At each end of a folding machine's cross shaft sits a part that turns the shaft's 120 degree swing into a 50 mm lift of the clamping beam, and at dead centre holds the beam down with 88 kN. Measured outward from the side plate's outer face, the shaft is 70 mm thick up to 16.5 mm, steps to 55 mm there with a 5 mm fillet, and ends at 73 mm; the link's strap runs from 21.5 to 71.5 mm in a greased bronze bush of 130 mm bore, and pulls up on the lower side at dead centre. Half the shaft's 2770 N m has to pass through each of them, the air is dusty, and 300 a year are needed.

A turn of 120 degrees lifts by 1.5 times the throw, so 50 mm asks for a throw of 33 mm. The 129.9 mm journal presses on the bush with only 88,000 / (130 × 50) = 13.5 MPa.

The shaft's thick part reaches 16 mm into the hub. Its 70.5 mm bore would break out of the journal, which ends 32 mm from the shaft's axis on the thin side. A collar of 150 mm diameter and 20.5 mm length closes round it and also guides the strap. A 5 mm cone behind that bore clears the shaft's fillet.

Over the 55 mm bore the thin side keeps 4.5 mm, away from the 88 kN pull. A keyway there would leave almost nothing, so two keyways, 16 mm wide, lie square to the throw with at least 13 mm of steel outside them.

It is turned from 42CrMo4, bored off centre and nitrided against wear; journal and bore are then ground.

CAD program (OpenSCAD, mm):

```openscad
// Eccentric, as it stands at dead centre, with its throw downward (-z).
// x runs outward along the shaft's axis from the hub's inner face, 0.5 mm outside the side plate's outer face.
// SIDE_X, SHAFT_STEP_X, ECCENTRIC_X and LINK_X are measured from the machine's middle.

$fn = 180;

SIDE_X = 1026;
SIDE_T = 25;
OUTSIDE = SIDE_X + SIDE_T / 2;
SHAFT_D = 70;
SHAFT_END_D = 55;
SHAFT_STEP_X = 1055;
SHAFT_ROOT_R = 5;
THROW = 33;
ECCENTRIC_D = 130;
ECCENTRIC_X = OUTSIDE + 0.5;
ECCENTRIC_L = 73;
KEY_W = 16;
KEY_ROOF = SHAFT_END_D / 2 + 4.3;
LINK_X = 1085;
LINK_T = 50;
COLLAR_D = 150;
ECCENTRIC_COLLAR = LINK_X - LINK_T / 2 - ECCENTRIC_X - 0.5;
CHAMFER = 1;
eps = 0.01;

// Eccentric and its collar, turned about their own axis
module eccentric() {
    r = (ECCENTRIC_D - 0.1) / 2;
    rotate_extrude()
        polygon([
            [0, 0],
            [COLLAR_D / 2, 0],
            [COLLAR_D / 2, ECCENTRIC_COLLAR],
            [r, ECCENTRIC_COLLAR],
            [r, ECCENTRIC_L - CHAMFER],
            [r - CHAMFER, ECCENTRIC_L],
            [0, ECCENTRIC_L]
        ]);
}

// Stepped bore, with room for the fillet at the root of the shaft end
module shaft_bore() {
    step = SHAFT_STEP_X - ECCENTRIC_X;
    r = (SHAFT_D + 0.5) / 2;
    end_r = SHAFT_END_D / 2;
    rotate_extrude()
        polygon([
            [0, -eps],
            [r, -eps],
            [r, step],
            [end_r + SHAFT_ROOT_R, step],
            [end_r, step + SHAFT_ROOT_R],
            [end_r, ECCENTRIC_L + eps],
            [0, ECCENTRIC_L + eps]
        ]);
}

difference() {
    translate([0, 0, -THROW])
        rotate([0, 90, 0])
            eccentric();
    rotate([0, 90, 0])
        shaft_bore();
    // keyed hub 55
    translate([-eps, -KEY_ROOF, -KEY_W / 2])
        cube([ECCENTRIC_L + 2 * eps, 2 * KEY_ROOF, KEY_W]);
}
```
